Two supports, one on each wall of a steel channel, carry the base plate of a screw lift in a small indoor vehicle. They must also fix where the lift stands.

Datum: the wall's inner face and the ground.

- The base plate's underside rests 66 mm above the ground.
- It is held by two M6 x 16 screws per side, 11 mm from the wall and 134 mm apart, through 10 mm of plate. The plate's edge runs 2 mm from the wall.
- Midway between them, also 11 mm from the wall, a 4 mm dowel locates it.
- The wall is 2.5 mm steel, with a slot 20.25 mm long and 6.25 mm high at the dowel's position; its upper edge is at 66.1 mm.
- Worst load at any one screw: 950 N down or 650 N up.
- Room: the gearmotor starts 36 mm from the wall; a cross plate stands 87 mm behind the dowel; cable clips reach up to 57 mm.
- 400 a year.

The screws need thread in the support itself, and the wall's slot takes a thick tab. I laser cut a plain bar from 6 mm S235, 160 mm long and 20 mm wide, and weld it to the wall.

A tab 20 mm long and 2 mm deep enters the slot, so the bar holds its height while it is welded. The 6 mm thickness gives the M6 x 16 screws thread over their last 6 mm. The bar runs 13 mm past each screw.

Bending is mild: 950 N x 11 mm on a 40 mm length of bar, 6 mm thick, gives about 44 MPa.

The plate's edge is 2 mm from the wall, so a usual 3 mm fillet on top of the bar would reach 1 mm under the plate and lift it. The bar's upper edge at the wall therefore has a 2 mm bevel on both sides of the tab, milled after the laser cutting. It is welded and dressed flush, with a plain fillet underneath. With 5 mm between the two welds, each takes 950 N x 11 mm / 5 mm = 2.1 kN, or about 26 MPa on 40 mm of 2 mm weld.

Welding pulls thin walls out of place, so both threads and the dowel's hole are finished in the welded frame. The two free corners are rounded to 6 mm.

CAD program (build123d, mm):

```python
"""Lift ledge. Its tab, toward +x, sits in the slot of the channel's wall.

The origin is the dowel's hole at the bar's underside, 11 mm from the wall's inner face and 60 mm above the ground.
"""

from build123d import *

DOWEL_D = 4
FRAME_T = 2.5
TUNNEL_X = 64
TAB_L = 20
LEDGE_L = 160
LEDGE_W = 20
LEDGE_T = 6
WELD_BEVEL = 2  # sinks the upper weld, which is dressed flush under the base plate
BASE_SCREW_X, BASE_SCREW_PITCH = 53, 134

edge = TUNNEL_X - BASE_SCREW_X
with BuildPart() as ledge:
    with BuildSketch() as plan:
        with Locations((edge, 0)):
            Rectangle(LEDGE_W, LEDGE_L, align=(Align.MAX, Align.CENTER))
        fillet(plan.vertices().group_by(Axis.X)[0], 6)
        with Locations((edge, 0)):
            Rectangle(FRAME_T - 0.5, TAB_L, align=(Align.MIN, Align.CENTER))
    extrude(amount=LEDGE_T)
    for s in (1, -1):  # the bevel runs from each side of the tab to the bar's end
        with BuildSketch(Plane.XZ.offset(s * TAB_L / 2)):
            Polygon((edge, LEDGE_T), (edge - WELD_BEVEL, LEDGE_T), (edge, LEDGE_T - WELD_BEVEL), align=None)
        extrude(amount=s * (LEDGE_L - TAB_L) / 2, mode=Mode.SUBTRACT)
    Hole(DOWEL_D / 2)
    with GridLocations(0, BASE_SCREW_PITCH, 1, 2):
        Hole(6 / 2)

result = ledge.part
```
